- Bolts the top of an outdoor steel-skinned door leaf behind the frame, and pulls the leaf onto its sponge seal, when the lock's lever is turned.
- Datum: the lock's spindle; heights are upward from it.
- Drive: a crank pin, 10 mm across, at radius 25. It stands at the top when locked and 90° to the side when free. There is 8.6 mm between cam and pin head.
- Guide on the leaf: 890 up, neck 8 across and 8.6 long, head 11.5 across. It is already fixed when the rod is hung.
- Frame: a fin whose lower edge is 925 up; its back is level with the cam's face. Free, the rod must clear it.
- Loads: about 360 N to squeeze the seal. In a storm, 1 kPa of suction on two leaves of 1190 x 2040 puts 0.001 x 1190 x 2040 / 2 = 1.2 kN on the tip.
- Three per substation, 600 a year.

A quarter turn of the crank has to become a 25 mm stroke behind the fin. A flat bar does that, laser-cut from 8 mm S700MC, 24 mm wide, with its ramp ground and then zinc plated against damp.

- **Length, 917 mm from eye to tip:** locked, the tip stands 17 mm behind the fin. Free, it is 8 mm below it.
- **Ramp, 12 mm long at 18°:** it draws the leaf in by up to 3.9 mm. The 5 mm of flat behind it then holds, so seal pressure cannot push the rod back.
- **Slot, 8.3 mm wide:** it runs on the guide's neck, and its end stops the lever at 90°.
- **Keyhole, 12 mm:** it passes the guide's head at assembly. It lies 14 mm outside the stroke, so the rod cannot come off in use.

The keyhole is the weak section, and decides the steel. Storm and seal push the same way, and together give up to (1214 + 360) N x 35 mm / 128 mm³ = 430 MPa there, far over the 235 MPa yield of S235. Even fully yielded, the section would bear only 45 N m in that steel against 55, so the rod could bend in such a storm. The slot at the guide would be over yield too, with 55 N m / 167 mm³ = 330 MPa, so a stronger keyhole alone wouldn't do. S700MC yields at 700 MPa, 1.6 times the 430: met at both, in the same 8 mm. The lower rod has the same sections and load, so its designer is asked for 8 mm S700MC too.

The part in OpenSCAD (millimetres):

```openscad
// Upper lock rod, along x from the centre of its eye, which stands 25 above the spindle when locked.
// z = 0 is the face toward the cam and the frame's fin.
// Steel: S700MC. In S235 it would bend at the keyhole in a storm.

$fn = 96;

LEAF_Z = 170;
LEAF_H = 2040;
LOCK_Z = 1215;
SPINDLE_UP = 55;
SPINDLE_Z = LOCK_Z + SPINDLE_UP;
CRANK = 25;
LINK_T = 8;
LINK_PIN_D = 10;
LINK_PLAY = 0.3;
ROD_W = 24;
ROD_R = 6;
GUIDE_IN = 52;
RAMP_L = 12;
RAMP = 18;
GUIDE_NECK = 8;
KEYHOLE_D = 12;
KEYHOLE_BACK = 14;
ROD_UP = LEAF_Z + LEAF_H + 2 - SPINDLE_Z - CRANK;
eps = 0.1;

length = ROD_UP;
keyhole = length - GUIDE_IN - KEYHOLE_BACK;
drawn = norm([length - GUIDE_IN + CRANK, CRANK]);

module outline() {
    offset(r = ROD_R)
        translate([-ROD_W / 2 + ROD_R, -ROD_W / 2 + ROD_R])
            square([length + ROD_W / 2 - 2 * ROD_R, ROD_W - 2 * ROD_R]);
}

module slot() {
    hull()
        for (x = [keyhole, drawn])
            translate([x, 0])
                circle(d = GUIDE_NECK + LINK_PLAY);
}

module ramp() {
    translate([length - RAMP_L, 0, 0])
        rotate([0, -RAMP, 0])
            translate([-1, -ROD_W / 2 - 1, -RAMP_L])
                cube([2 * RAMP_L, ROD_W + 2, RAMP_L]);
}

difference() {
    linear_extrude(LINK_T)
        outline();

    translate([0, 0, -eps])
        linear_extrude(LINK_T + 2 * eps) {
            slot();
            circle(d = LINK_PIN_D + LINK_PLAY);
            translate([keyhole, 0])
                circle(d = KEYHOLE_D);
        }

    ramp();
}
```
